This piece stands loose on a counter and carries a decorative desk bell's gong and striker. Heights are from the counter, other distances from the centre axis. The gong rests on it at 50.5 mm, around a central M6 x 1 guide tube that ends at 43 mm. The gong's inside is at radius 7.5 at 49 mm, 24.5 at 42.7 mm and 34.7 at 26.2 mm, just above its mouth; only the seat may touch it, and sound must escape below the mouth.

The striker turns on a 3 x 12 mm slotted spring pin lying front to back, 6.5 mm to the right and 39 mm up. Its hub is 7 mm across and 5.5 mm wide, its tail reaches 10 mm left of the pin, and its 17 mm head sweeps to the right within 34 mm of the pin. Expect 200 N straight down, and blows that rock the gong. We need 5,000 a year, old-fashioned in style, at most 110 mm across and light enough to post cheaply.

One sand casting in brass CC754S does it all: ring, two legs, crown and pivot jaws, with no joints to buzz. The ring is 100 mm across and has no floor, which saves weight and lets the striker in from below. Its ribbed wall is about 3 mm thick, with 54 ribs and beads on a slope that leaves the sand.

The legs stand front and rear, clear of the striker's swing. Near the crown they are about 7.4 mm wide and 5 mm thick, because the rocking gong bends them most there. At 200 N each carries about 140 N, or 4 MPa.

The crown is turned flat at 50.5 mm and tapped M6 right through. Below it a lug is slotted 6 mm wide, which gives the hub 0.5 mm of side play and leaves two 3 mm jaws. One drill passes both: the hole's near edge is 5 mm off the axis and the leg's flank only 3.9 mm, so the drill and the pin go in beside the leg.

CAD program (CadQuery, mm):

```python
"""Base."""

from math import atan2, cos, degrees, radians, sin
import cadquery as cq

DRAFT = 2
FOOT_R, FOOT_H, FOOT_CHAMFER = 50, 1.2, 0.4
SKIRT_MID, SKIRT_TOP = (49, 2.9), (47.7, 4.5)
RIB_LOW, RIB_HIGH = (47.6, 5.6), (39.8, 14)
LIP_ROOT, LIP_OUT, LIP_IN, LIP_UNDER = (37.8, 14), (37.8, 15.2), (35.4, 15.8), (35.3, 13)
RING_INSIDE = [(37.7, 11.7), (46, 2.5), (47.5, 0)]
RIBS, GROOVE_W, GROOVE_DEPTH, RIB_ROUND = 54, 2.4, 0.6, 2.2
BEAD_UP, BEAD_D, BEAD_H = 4.8, 4.4, 0.8
SOCKET_D, SOCKET_DEPTH = 5.6, 0.45
SEAT_Z, CROWN_Z, CROWN_R = 50.5, 43, 6.5
LEG_FOOT_W, LEG_W, LEG_FLARE_Z = 14, 9.2, 19
LEG_TOP_W = 7  # the legs narrow by their draft only and deepen toward the crown, where the struck gong rocks them
LEG_OUTSIDE = [LIP_IN, (21, 33), (5, 49)]  # lean enough for the drill's chuck to come near the jaws
LEG_INSIDE, LEG_ROOT = [(4, CROWN_Z), (18, 29), (32, 13.8)], (42.5, 7)  # the leg runs on under the ring at full thickness
PIVOT_X, PIVOT_Z = 6.5, 39
JAW_R, JAW_GAP, JAW_SPAN, JAW_ROOT_X, JAW_TOP_Z = 3.5, 6, 12, 1.5, 46.5
SHANK_D = 6
PIN_D = 3


def dome(d, h):
    """A spherical cap that stands on z = 0."""
    r = (d**2 / 4 + h**2) / (2 * h)
    return (
        cq.Workplane("XZ")
        .moveTo(0, h)
        .radiusArc((d / 2, 0), r)
        .lineTo(0, 0)
        .close()
        .revolve(360, (0, 0), (0, 1))
    )


def legs():
    """Front and rear leg: a strip of a dome, flared where it meets the ring."""
    arch = (
        cq.Workplane("XZ")
        .moveTo(*LEG_OUTSIDE[0])
        .threePointArc(*LEG_OUTSIDE[1:])
        .lineTo(*LEG_INSIDE[0])
        .threePointArc(*LEG_INSIDE[1:])
        .lineTo(*LEG_ROOT)
        .lineTo(LIP_ROOT[0] - 1, LIP_ROOT[1])
        .close()
        .revolve(360, (0, 0), (0, 1))
    )
    strip = (
        cq.Workplane("XZ")
        .moveTo(0, SEAT_Z)
        .lineTo(LEG_TOP_W / 2, SEAT_Z)
        .lineTo(LEG_W / 2, LEG_FLARE_Z)
        .tangentArcPoint((LEG_FOOT_W / 2, LEG_OUTSIDE[0][1]), relative=False)
        .lineTo(LEG_FOOT_W / 2 + 1, 0)
        .lineTo(0, 0)
        .close()
        .extrude(FOOT_R, both=True)
        .mirror("YZ", union=True)
    )
    return arch.intersect(strip)


def jaw_block():
    """The lug under the crown that is slotted into two jaws; it has draft both ways."""
    nose = [
        (PIVOT_X + JAW_R * cos(radians(a)), PIVOT_Z + JAW_R * sin(radians(a)))
        for a in (-140, -70 + DRAFT / 2, DRAFT)
    ]
    block = (
        cq.Workplane("XZ")
        .moveTo(*nose[0])
        .threePointArc(*nose[1:])
        .lineTo(PIVOT_X + 1, JAW_TOP_Z)
        .lineTo(JAW_ROOT_X, JAW_TOP_Z)
        .lineTo(JAW_ROOT_X, CROWN_Z + 0.5)
        .close()
        .extrude(JAW_SPAN, both=True)
    )
    drafted = (
        cq.Workplane("XY", origin=(0, 0, PIVOT_Z))
        .rect(4 * PIVOT_X, JAW_SPAN)
        .extrude(SEAT_Z - PIVOT_Z, taper=DRAFT)
        .mirror("XY", (0, 0, PIVOT_Z), union=True)
    )
    return block.intersect(drafted)


slope = cq.Vector(*RIB_HIGH, 0) - cq.Vector(*RIB_LOW, 0)
rib = cq.Location((0, -RIB_LOW[0], RIB_LOW[1]), (1, 0, 0), degrees(atan2(slope.y, -slope.x)))
bead = cq.Location((0, 0, 0), (0, 0, 1), 180 / RIBS) * rib * cq.Location((0, BEAD_UP, -SOCKET_DEPTH))
socket = cq.Solid.makeCone(BEAD_D / 2, SOCKET_D - BEAD_D / 2, 2 * SOCKET_DEPTH).moved(bead)
knob = dome(BEAD_D, BEAD_H).val().moved(bead)
groove = (
    cq.Workplane("XZ")
    .moveTo(0, -GROOVE_DEPTH)
    .radiusArc((GROOVE_W / 2, 0.1), RIB_ROUND)
    .lineTo(GROOVE_W / 2, GROOVE_DEPTH)
    .lineTo(-GROOVE_W / 2, GROOVE_DEPTH)
    .lineTo(-GROOVE_W / 2, 0.1)
    .radiusArc((0, -GROOVE_DEPTH), RIB_ROUND)
    .close()
    .extrude(slope.Length / 2 + 1, both=True)
    .translate((0, slope.Length / 2, 0))
    .val()
    .moved(rib)
)

base = (
    cq.Workplane("XZ")
    .moveTo(FOOT_R, FOOT_H)
    .threePointArc(SKIRT_MID, SKIRT_TOP)
    .polyline(
        [RIB_LOW, RIB_HIGH, LIP_ROOT, LIP_OUT, LIP_IN, LIP_UNDER, *RING_INSIDE,
         (FOOT_R - FOOT_CHAMFER, 0), (FOOT_R, FOOT_CHAMFER)],
        includeCurrent=True,
    )
    .close()
    .revolve(360, (0, 0), (0, 1))
)

# Rounded ribs, each with a bead in a socket
around = cq.Workplane("XY").polarArray(0, 0, 360, RIBS)
base = (
    base.cut(around.eachpoint(lambda loc: groove.moved(loc)))
    .cut(around.eachpoint(lambda loc: socket.moved(loc)))
    .union(around.eachpoint(lambda loc: knob.moved(loc)))
)

# Arch with the crown, tapped for the guide
crown = (
    cq.Workplane("XY", origin=(0, 0, CROWN_Z))
    .circle(CROWN_R)
    .extrude(SEAT_Z - CROWN_Z, taper=DRAFT)
)
shank = cq.Workplane("XY", origin=(0, 0, CROWN_Z)).circle(SHANK_D / 2).extrude(SEAT_Z - CROWN_Z)
base = base.union(legs()).union(crown).union(jaw_block()).cut(shank)

# Slot for the clapper, and one hole through both jaws for its pin
slot = cq.Workplane("XY", origin=(PIVOT_X, 0, PIVOT_Z)).box(2 * PIVOT_X, JAW_GAP, 2 * (CROWN_Z - PIVOT_Z))
pin = (
    cq.Workplane("XZ", origin=(PIVOT_X, 0, PIVOT_Z))
    .circle(PIN_D / 2)
    .extrude((JAW_SPAN + 1) / 2, both=True)
)
base = base.cut(slot).cut(pin)

result = base
```
